We need the fore-and-aft brace of a mobile robot's base, one each side of the battery, 200 a year. Datum: floor pan's top face z = 0, drive axle y = 0, front negative.

It stands on the pan and ties the castor bridge (rear face y = -226, top z = 37, bent edge) to two cross walls, at y = -135 to -132 and 97 to 100. Their top flanges start at z = 201. Each wall has an upright slot from the pan to z = 44, width to suit your part.

Sideways there are 9 mm between battery tray and axle end. The axle nut, 28 mm over corners, goes on from the battery's side at y = 0, z = 49, and the motor cable crosses there.

Load: a bump pushes the running gear against the deck with 1,400 N fore and aft, shared by two. Dry indoor use.

A flat plate fits the 9 mm gap and carries a push in its own plane, so I laser-cut it from 3 mm S235, which welds to pan, bridge and walls.

Between the walls it rises to z = 196, 5 mm under their flanges, so that the deck can't rack. Ahead of the front wall it slopes down to 31 mm, below the bridge's bent edge.

Two slots 3.3 mm wide, open upward from z = 44, halve it over the cross walls. The frame then locates itself before welding.

A 54 x 48 mm window round the axle lets the nut and the cable through; a second one ahead of it lets air pass. Both have 16 mm corners. Between the windows and the walls about 120 mm of length remains: 700 / (120 x 3) = 2 MPa of shear.

The model, in CadQuery:

```python
"""Frame web. Ties the castor bridge to both bulkheads. Between them it rises beside the battery to their tops, and braces the deck fore and aft.

Here z = 0 is the ground under the wheels, 36 mm below the pan's top face."""

import cadquery as cq

DECK_Z = 248
DECK_T = 3
PAN_Z = 33
FRAME_T = 3
FLOOR_Z = PAN_Z + FRAME_T
HALVING = FRAME_T + 0.3
BULKHEAD_Y = 135
REAR_WALL_Y = 97
LOAD_T = 5
WEB_JOINT = 80
LOAD_TOP = DECK_Z - DECK_T
LOAD_Z = LOAD_TOP - LOAD_T
BULKHEAD_BEND = LOAD_Z - 2 * FRAME_T - 2  # just under the bend of its flange
CASTOR_H = 70
BRIDGE_IN = 226
BRIDGE_TOP = CASTOR_H + FRAME_T
WHEEL_D = 170
BATTERY_Z = 123

end, front, rear = REAR_WALL_Y + 16, FRAME_T / 2 - BULKHEAD_Y, REAR_WALL_Y + FRAME_T / 2

web = (
    cq.Workplane("YZ")
    .polyline([
        (-BRIDGE_IN, FLOOR_Z),
        (end, FLOOR_Z),
        (end, BATTERY_Z),
        (rear, BATTERY_Z),
        (rear, BULKHEAD_BEND),
        (front, BULKHEAD_BEND),
        (front, BATTERY_Z),
        (front - 14, BATTERY_Z),
        (-BRIDGE_IN, BRIDGE_TOP - 2 * FRAME_T),
    ])
    .close()
    .extrude(FRAME_T / 2, both=True)
)
for y in (end, front - 14):
    web = web.edges("|X").edges(cq.selectors.NearestToPointSelector((0, y, BATTERY_Z))).fillet(6)

slots = (
    cq.Workplane("YZ")
    .pushPoints([(y, (WEB_JOINT + LOAD_Z) / 2) for y in (front, rear)])
    .rect(HALVING, LOAD_Z - WEB_JOINT)
    .extrude(FRAME_T, both=True)
)

# air; the axle's nut and the motor's cable
windows = (
    cq.Workplane("YZ")
    .pushPoints([(y, WHEEL_D / 2) for y in (-76, 8)])
    .rect(54, 48)
    .extrude(FRAME_T, both=True)
    .edges("|X")
    .fillet(16)
)

result = web.cut(slots).cut(windows)
```
